A robot's base axis is driven by a motor that stands beside a hollow reducer. This gear takes the motor's torque to the reducer's hollow input shaft, while the cables pass through its middle.

Datum: the face of the input shaft's flange, heights towards the motor, in mm.

- Flange: 120 across, a 72 recess 4 deep, six M5 threads on a 104 circle, 8 deep.
- Pinion: 24 teeth, module 2, 20°, at 101 centres, toothed from 2 to 22. Ratio 77 to 24. Total play at the teeth 0.18, shared equally.
- Support bearing: 75 × 95 × 10, its inner ring from 24 to 34.
- A fixed tube of 60 passes through.
- Chamber: 168 across, up to 24.
- Peak torque 83 N m, up to 1,260 rpm, in grease.
- 1,500 a year.

Hardened, accurate teeth and a true bearing journal have to share one axis, so gear and journal are one piece of 16MnCr5. It is turned, drilled, hobbed and case-hardened; then spigot, journal and flanks are ground.

The 77 teeth give a tip diameter of 158 mm, 5 mm clear of the chamber all round. The face is 16 mm wide, from 4 to 20, so the pinion overlaps it by 2 mm at each end. At 83 N m the teeth carry 83 / 0.077 = 1,080 N, and the root sees about 1,080 / (16 × 2 × 0.43) = 78 MPa. Each flank pair is thinned by 0.09 mm, half the play.

A 3 mm spigot centres the gear in the flange. The six screws sit in counterbores 7 mm deep, which sink their heads below the face and leave 7 mm of an M5x20 in the thread. An 80 mm shoulder stops the bearing. The 64 mm bore clears the fixed tube by 2 mm and leaves 5.5 mm of wall under the journal.

The part in CadQuery (millimetres):

```python
"""J1 centre gear."""

import math
import cadquery as cq

LEAD = 0.6  # lead-in chamfer of seats and spigots
PLAY = 0.08
TIGHT = 0.01  # on a journal, k5; twice that off a bearing seat in aluminium, N7
GEAR_HUB = 4

module, large, wide = 2, 77, 16
hub, spigot, bore = 120, 72, 64
pcd, screw, clear = 104, 5, 5.5
bearing_bore, bearing_wide = 75, 10
journal = 24
backlash = 0.09


def sin(angle):
    return math.sin(math.radians(angle))


def cos(angle):
    return math.cos(math.radians(angle))


def tan(angle):
    return math.tan(math.radians(angle))


def blank():
    start, face, end = -3, GEAR_HUB + wide, journal + bearing_wide
    spigot_r = (spigot - PLAY / 2) / 2
    hub_r = hub / 2
    tip_r = module * (large + 2) / 2
    shoulder_r = (bearing_bore + 5) / 2
    journal_r = (bearing_bore + TIGHT) / 2
    bore_r = bore / 2
    points = [
        (spigot_r - LEAD, start), (spigot_r, start + LEAD), (spigot_r, 0),
        (hub_r - LEAD, 0), (hub_r, LEAD), (hub_r, GEAR_HUB),
        (tip_r - LEAD, GEAR_HUB), (tip_r, GEAR_HUB + LEAD), (tip_r, face - LEAD), (tip_r - LEAD, face),
        (shoulder_r, face), (shoulder_r, journal - LEAD), (shoulder_r - LEAD, journal),
        (journal_r, journal), (journal_r, end - LEAD), (journal_r - LEAD, end),
        (bore_r + LEAD, end), (bore_r, end - LEAD), (bore_r, start + LEAD), (bore_r + LEAD, start),
    ]
    return cq.Workplane("XZ").polyline(points).close().revolve(360, (0, 0, 0), (0, 1, 0))


def tooth_gaps(module, teeth, start, end, backlash=0.04, beyond=0.1):
    """The gaps of involute teeth of 20 degrees, the first on the x axis, with flanks that run on beyond the tip circle."""
    pitch = module * teeth / 2
    base, tip, root = pitch * cos(20), pitch + module + beyond, pitch - 1.25 * module
    flank = (root + tip) / 2

    def half(r):
        roll = math.acos(min(base / r, 1))
        return math.degrees((math.pi * module / 2 - backlash) / (2 * pitch) + tan(20) - math.radians(20) - math.tan(roll) + roll)

    def spot(r, middle, side):
        return r * cos(middle + side * half(r)), r * sin(middle + side * half(r))

    gaps = cq.Workplane("XY", origin=(0, 0, start)).circle(module * (teeth + 6) / 2)
    gaps = gaps.moveTo(*spot(root, 0, -1))
    for k in range(teeth):
        middle = k * 360 / teeth
        if k:
            gaps = gaps.lineTo(*spot(root, middle, -1))
        gaps = (
            gaps.threePointArc(spot(flank, middle, -1), spot(tip, middle, -1))
            .lineTo(*spot(tip, middle, 1))
            .threePointArc(spot(flank, middle, 1), spot(root, middle, 1))
        )
    return gaps.close().extrude(end - start)


gear = blank().cut(tooth_gaps(module, large, 0, journal, backlash))

# bolt holes and counterbores
result = (
    gear.copyWorkplane(cq.Workplane("XY", origin=(0, 0, GEAR_HUB + wide)))
    .polarArray(pcd / 2, 30, 360, 6)
    .cboreHole(clear, 2 * screw, screw + 2)
)
```
